Inside a power detector, a straight inner conductor takes 4.5 A at 13.56 MHz from a coaxial socket to a second conductor that leaves at right angles. Measured from the rod's socket end, a 2.9 mm contact pin enters by 4.75 mm; a sensor sleeve with an 8.1 mm bore slides over the rod from the free end to sit between 13 and 36 mm; the second conductor meets it at 51 mm, with an M4 stud 7 mm long and a 6 mm shoulder that seats 3 mm from the rod's axis; and a supporting cup, 8.3 mm in bore, runs from 60 mm to its floor at 68 mm. The joint is tightened to 0.8 N·m. The shop needs 300 a year.

The sleeve and the cup settle the diameter: 8 mm bar slides into both, so the rod stays plain over its whole 67.5 mm and leaves 0.5 mm before the cup's floor. Free-cutting brass C360 turns and taps cleanly and takes solder. Silver plate, 10 µm thick, keeps the contact faces low in resistance.

- The socket end is bored 3 mm by 6 mm deep. That leaves 0.05 mm round the pin for solder, and depth to spare.
- At 51 mm a flat is milled 3 mm from the axis, 10 mm long and 5.3 mm wide, so the stud's shoulder meets a face and not a curve.
- The M4 thread goes right through from the flat. This gives 7 mm of length, all that the stud can use, and a thread open at both ends doesn't trap plating solution.

CAD program (build123d, mm):

```python
"""Line rod. The detector's inner conductor, soldered on the socket's pin."""

from build123d import *

ROD_D, ROD_FLAT, ROD_FLAT_W, ROD_SOCKET, LINE_Y = 8, 3, 10, (3, 6), (-96, -28.5)
FEED_Y = -45
X, Y, Z = Vector(1, 0, 0), Vector(0, 1, 0), Vector(0, 0, 1)
UP = (Align.CENTER, Align.CENTER, Align.MIN)


def at(point, axis):
    """A place whose z lies along axis, and whose x points up if it can."""
    return Location(Plane(point, x_dir=X if abs(axis.Z) > 0.9 else Z, z_dir=axis))


with BuildPart() as rod:
    Cylinder(ROD_D / 2, LINE_Y[1] - LINE_Y[0], align=UP)
    Hole(ROD_SOCKET[0] / 2, ROD_SOCKET[1])
    with Locations(at((0, -ROD_FLAT, FEED_Y - LINE_Y[0]), -Y)):
        Box(ROD_FLAT_W, ROD_D, ROD_D, align=UP, mode=Mode.SUBTRACT)
        Hole(2)

result = rod.part
```
